This piece ends the frame of a lift-off leg pad and rests it on the couch. The couch offers a round cross tube, 30 in diameter. Datum: the vertical line through that tube's axis, at the height of its top. A 10 mm pin on the datum line drops into a socket in the tube. A spring plunger, M12 × 1.5 with a 6 mm pin, lies 15 below the datum and enters the tube's side from the pad's side. Seen from above, the pad lies 2° off square to the tube, one way or the other depending on which side of the couch it serves.

The pad's two side tubes, 20 wide and 40 high, end 23 from the datum line. Their outer faces are about 58 to either side of it, and their tops are 5 above the datum, where the cushion's board lies. Somebody may sit at this end, so allow 1,000 N down. The pad is lifted off by hand several times a day. We make 50 a year.

The load comes down two side tubes and has to reach the top of a round tube 23 mm away, while a plunger needs a wall to screw into. One angle does both: 5 mm S235, laser-cut and folded once, 116 wide with legs of 40.

The flat leg lies on the cross tube and fills the 5 mm under the board. The upright leg reaches as low as the side tubes, so their ends can be welded to it, with a filled gap in the top 10 mm, where the bend curves away. Its inner face passes the cross tube at 3 mm in the middle. The pad's 2° takes 58 × sin 2° = 2 mm of that at one end, and the 1 mm left there still lets the pad drop on without rubbing.

With 1,000 N, the 20.5 mm from the tube's top to the middle of the upright leg gives 20.5 N m. On a section of 116 × 5 that is 42 MPa.

The pin's hole is 10.1, for bonding. The plunger's hole is threaded straight into the plate. Its 10.5 core comes within 4.8 mm of the bend, where folding would pull it oval, so it is drilled and tapped after the fold. The two free corners have a radius of 22, and the cut edges are tumbled for the hands that lift it.

CAD program (CadQuery, mm):

```python
"""Pad foot bracket."""

from math import radians, tan
import cadquery as cq

RAIL_TOP = 435
CROSS_TUBE = (50, 30, 2)
DECK_Z = RAIL_TOP - CROSS_TUBE[1] / 2
LEG_PAD_HALF = 57
LEG_PAD_SKEW = 2
PAD_BRACKET_T = 5
PAD_BRACKET = 40
PAD_PIN_IN = 23
PAD_AXIS_Z = DECK_Z - RAIL_TOP
LEG_PIN_HOLE = 10.1


def pad_half(x):
    return LEG_PAD_HALF + x * tan(radians(LEG_PAD_SKEW))


def pad_bracket(half):
    """Lies on a cross tube of the chassis and carries a pin and a latch; the pad's tubes butt on y = 0."""
    t = PAD_BRACKET_T
    drop = PAD_BRACKET - t
    pin_hole = cq.Workplane("XY").center(0, -PAD_PIN_IN).circle(LEG_PIN_HOLE / 2).extrude(t)
    latch_hole = cq.Workplane("XZ").center(0, PAD_AXIS_Z).circle(12 / 2).extrude(t)
    return (
        cq.Workplane("YZ", origin=(-half, 0, 0))
        .moveTo(-PAD_BRACKET, 0)
        .lineTo(-2 * t, 0)
        .tangentArcPoint((-t, -t), relative=False)
        .lineTo(-t, -drop)
        .lineTo(0, -drop)
        .lineTo(0, -t)
        .tangentArcPoint((-2 * t, t), relative=False)
        .lineTo(-PAD_BRACKET, t)
        .close()
        .extrude(2 * half)
        .edges("|Z and <Y")
        .fillet(22)
        .cut(pin_hole)
        .cut(latch_hole)
    )


def make_pad_foot_bracket():
    return pad_bracket(round(pad_half(PAD_PIN_IN)))


result = make_pad_foot_bracket()
```
